The front cap closes a 32 mm air cylinder and carries the bearings of its moving tool plate. Datum: the outer face, z into the cylinder, port on the -y side.

- A 12 mm piston rod on the axis, with a 12 x 14 x 8 bush and a 12 x 18 x 4.5 seal whose wiper faces out.
- 8 mm guide rods at (16, -16) and (-16, 16), passing right through, in 8 x 10 x 12 bushes. The plate comes within 6 mm.
- Screws at (-16, -16) and (16, 16): heads 15.5 x 7.3 mm, below the face; 10 mm shanks, 16.5 long, 10 of it in the barrel.
- Barrel from z = 14: 50 mm square, mouth 33 mm, bore 32 from z = 15.2; 30 x 1 O-ring. Port band 26.8 mm out.
- Piston buffer, a ring of 14.6 to 22.6 mm diameter, lands at z = 15.2 with up to 3.2 kN. Behind it the piston's 28.4 mm face, bevelled 0.5 mm, comes to 16.5; its lip stays beyond 17.35.
- G1/8 port at z = 7.5, 15 mm collar.
- Switch slots as the barrel's: pairs 9 mm apart on three sides, floor 20 mm out, 6.7 mm wide, 5.4 at the mouth.

10 bar; 5,000 a year.

Rod bearing, rod seal and spigot must share one axis, so their seats are turned in one chucking. The blank is sawn from slotted 6063-T6 profile; the outer face, guide seats and port are milled, and the cap is anodised.

From the outside, a 1.2 mm land with a 16.5 mm mouth holds the seal in its 18 mm groove. The rod bush goes in from the other side, to a shoulder 8.25 mm below the stop face, so it lies 0.25 mm under that face.

The guide seats are 11.5 mm deep and continue as 9 mm holes, which leaves a shoulder for each bush. The bushes stand 0.5 mm out, well clear of the plate.

The spigot ends at 17.3 mm, short of the piston's lip. Its O-ring groove starts at 15.2 mm, on the straight bore. Two pockets, 7.5 mm deep, sink the screw heads by 0.2 mm. The port face lies 27 mm out, so the fitting's collar clears the barrel's band.

The model, in CadQuery:

```python
"""Front cap."""

import math
import cadquery as cq

BORE = 32
BARREL_W = 50
CAP_W = 49.7
CAP_L = 14
BARREL_R = 11
CAP_R = BARREL_R - (BARREL_W - CAP_W) / 2
BAND_H = 1.8  # on the barrel
BAND_ROOT = 20
BAND_TOP = 18.5
PROFILE_R = 0.3
TUMBLED_R = 0.2  # the edges of the end faces
EDGE = 0.3
SLOT_SIDES = (-90, 0, 90)
SLOT_PITCH = 9
SLOT_FLOOR = 20
SLOT_W = 6.7
SLOT_H = 3.5
SLOT_MOUTH = 5.4
CORNER_SQUARE = 32
CORNER = CORNER_SQUARE / 2
SCREW_CORNERS = [(CORNER, -CORNER), (-CORNER, CORNER)]
GUIDE_CORNERS = [(-CORNER, -CORNER), (CORNER, CORNER)]
POCKET_D = 16.2
POCKET_DEPTH = 7.5
POCKET_OPEN = 14.2
SCREW_HOLE = 10.5
SCREW_D, SCREW_PITCH = 10, 1
CHANNEL_D = SCREW_D - SCREW_PITCH
LEAD_L = 1.2
BAND_STEP = 0.5
SPIGOT_D = BORE - 0.06
SPIGOT_L, SPIGOT_EDGE = 3.3, 0.15  # ends short of the piston's lip, also while the buffer is squashed
GROOVE_D = 30.45
GROOVE_W = 1.3
GROOVE_AT = LEAD_L
LANDING_D, LANDING_DEPTH, LANDING_EDGE = 28.4, 2.1, 0.5
CAP_TOTAL = CAP_L + SPIGOT_L
LANDING = CAP_TOTAL - LANDING_DEPTH
PORT_D = 9.728
PORT_CORE = 8.8
PORT_AT = 7.5
PORT_THREAD, PORT_DEPTH = 8, 10
PORT_PROUD = 0.2  # a cap's milled band stands over the barrel's, so that a fitting's 15 mm collar clears the seam
PORT_FACE = BARREL_W / 2 + BAND_H + PORT_PROUD
BAND_STOCK = 0.3  # milled off the caps' profile
DUCT_D, DUCT_DEPTH = 4, 16
AIR_D, AIR_AT = 3, 12.6  # from the duct into the chamber, beside the buffer
DRILL_POINT = 140
ROD_BUSH_D, ROD_BUSH_L = 14, 8  # wrapped bush to ISO 3547
ROD_BUSH_SEAT = ROD_BUSH_L + 0.25
ROD_CLEAR = 12.5
SEAL_D, SEAL_L = 18, 4.5
SEAL_MOUTH, SEAL_LAND = 16.5, 1.2  # the land keeps the seal in its groove
GUIDE_BUSH_D = 10
GUIDE_BUSH_SEAT = 11.5


def port_band(width, height, length):
    """The port band on the -y side of a section; it reaches 1 mm into the section."""
    root, top, side = BAND_ROOT / 2, BAND_TOP / 2, -width / 2
    return (
        cq.Workplane("XY")
        .polyline([(-root, side + 1), (-root, side), (-top, side - height), (top, side - height), (root, side), (root, side + 1)])
        .close()
        .extrude(length)
        .edges("|Z").edges("<Y").fillet(PROFILE_R)
    )


def profile(width, radius, band, length):
    """A rounded square with six T-slots, and a port band of that height."""
    slots = (
        cq.Workplane("XY", origin=(0, SLOT_FLOOR + SLOT_H / 2, 0))
        .rarray(SLOT_PITCH, 1, 2, 1)
        .rect(SLOT_W, SLOT_H)
        .extrude(length)
    )
    mouths = (
        cq.Workplane("XY", origin=(0, SLOT_FLOOR + width / 4, 0))
        .rarray(SLOT_PITCH, 1, 2, 1)
        .rect(SLOT_MOUTH, width / 2)
        .extrude(length)
    )
    slots = slots.union(mouths)
    section = cq.Workplane("XY").rect(width, width).extrude(length).edges("|Z").fillet(radius)
    for side in SLOT_SIDES:
        section = section.cut(slots.rotate((0, 0, 0), (0, 0, 1), side))
    return (
        section.edges("|Z")
        .filter(lambda e: min(abs(e.Center().x), abs(e.Center().y)) < SLOT_PITCH)
        .fillet(PROFILE_R)
        .union(port_band(width, band, length))
    )


def turned(points):
    """A solid of revolution about z, from its (radius, z) outline."""
    return cq.Workplane("XZ").polyline(points).close().revolve(360, (0, 0, 0), (0, 1, 0))


def drill_tip(d):
    return d / 2 / math.tan(math.radians(DRILL_POINT / 2))


def blind_hole(d, depth, thread_d=None, thread_depth=0):
    """A drilled hole from z = 0 along +z, with its point; a tapped one has a countersunk mouth."""
    end = [(d / 2, depth), (0, depth + drill_tip(d))]
    if not thread_d:
        return turned([(0, 0), (d / 2, 0), *end])
    r = thread_d / 2
    return turned([(0, 0), (r + EDGE, 0), (r, EDGE), (r, thread_depth), (d / 2, thread_depth), *end])


def cap(screw_corners):
    """What both caps share. The outer face is z = 0, and the spigot points to +z."""
    r, groove, landing = SPIGOT_D / 2, CAP_L + GROOVE_AT, LANDING_D / 2
    spigot = turned([(0, CAP_L), (r, CAP_L), (r, groove), (GROOVE_D / 2, groove), (GROOVE_D / 2, groove + GROOVE_W), (r, groove + GROOVE_W),
                     (r, CAP_TOTAL - SPIGOT_EDGE), (r - SPIGOT_EDGE, CAP_TOTAL), (landing + LANDING_EDGE, CAP_TOTAL),
                     (landing, CAP_TOTAL - LANDING_EDGE), (landing, LANDING), (0, LANDING)])
    port = blind_hole(PORT_CORE, PORT_DEPTH, PORT_D, PORT_THREAD).union(blind_hole(DUCT_D, DUCT_DEPTH))
    air_hole = blind_hole(AIR_D, LANDING - PORT_AT)
    out = (POCKET_OPEN + POCKET_D / 2) / CORNER

    body = profile(CAP_W, CAP_R, PORT_FACE + BAND_STOCK - CAP_W / 2, CAP_L)
    body = body.faces("<Z").edges().fillet(TUMBLED_R)
    # The band is faced for the fitting, and set back from the outer face
    body = body.cut(
        cq.Workplane("XY", origin=(0, -PORT_FACE - CAP_W / 2, 0)).rect(CAP_W, CAP_W).extrude(CAP_L)
    ).cut(
        cq.Workplane("XY", origin=(0, -CAP_W, 0)).rect(CAP_W, CAP_W).extrude(BAND_STEP)
    )
    # Pockets for the screw heads, open to the corners
    body = body.cut(
        cq.Workplane("XY").pushPoints(screw_corners).circle(POCKET_D / 2).extrude(POCKET_DEPTH)
    ).cut(
        cq.Workplane("XY")
        .pushPoints([(x * out, y * out) for x, y in screw_corners])
        .rect(POCKET_D, POCKET_D)
        .extrude(POCKET_DEPTH)
    ).cut(
        cq.Workplane("XY").pushPoints(screw_corners).circle(SCREW_HOLE / 2).extrude(CAP_L)
    )
    return (
        body.union(spigot)
        .cut(port.rotate((0, 0, 0), (1, 0, 0), -90).translate((0, -PORT_FACE, PORT_AT)))
        .cut(air_hole.rotate((0, 0, 0), (1, 0, 0), 180).translate((0, -AIR_AT, LANDING)))
    )


FRONT_SCREWS, FRONT_GUIDES = GUIDE_CORNERS, SCREW_CORNERS

blank = cap(FRONT_SCREWS)
mouth, seat = SEAL_MOUTH / 2, ROD_BUSH_D / 2
floor, shoulder = SEAL_LAND + SEAL_L, LANDING - ROD_BUSH_SEAT
gland = turned([(0, 0), (mouth + EDGE, 0), (mouth, EDGE), (mouth, SEAL_LAND), (SEAL_D / 2, SEAL_LAND), (SEAL_D / 2, floor),
                (ROD_CLEAR / 2, floor), (ROD_CLEAR / 2, shoulder), (seat, shoulder), (seat, LANDING - EDGE),
                (seat + EDGE, LANDING), (0, LANDING)])
guide = GUIDE_BUSH_D / 2
bush_seat = turned([(0, 0), (guide + EDGE, 0), (guide, EDGE), (guide, GUIDE_BUSH_SEAT), (0, GUIDE_BUSH_SEAT)])

body = blank.cut(gland)
for x, y in FRONT_GUIDES:
    body = body.cut(bush_seat.translate((x, y, 0)))
body = body.cut(cq.Workplane("XY").pushPoints(FRONT_GUIDES).circle(CHANNEL_D / 2).extrude(CAP_L))

result = body
```
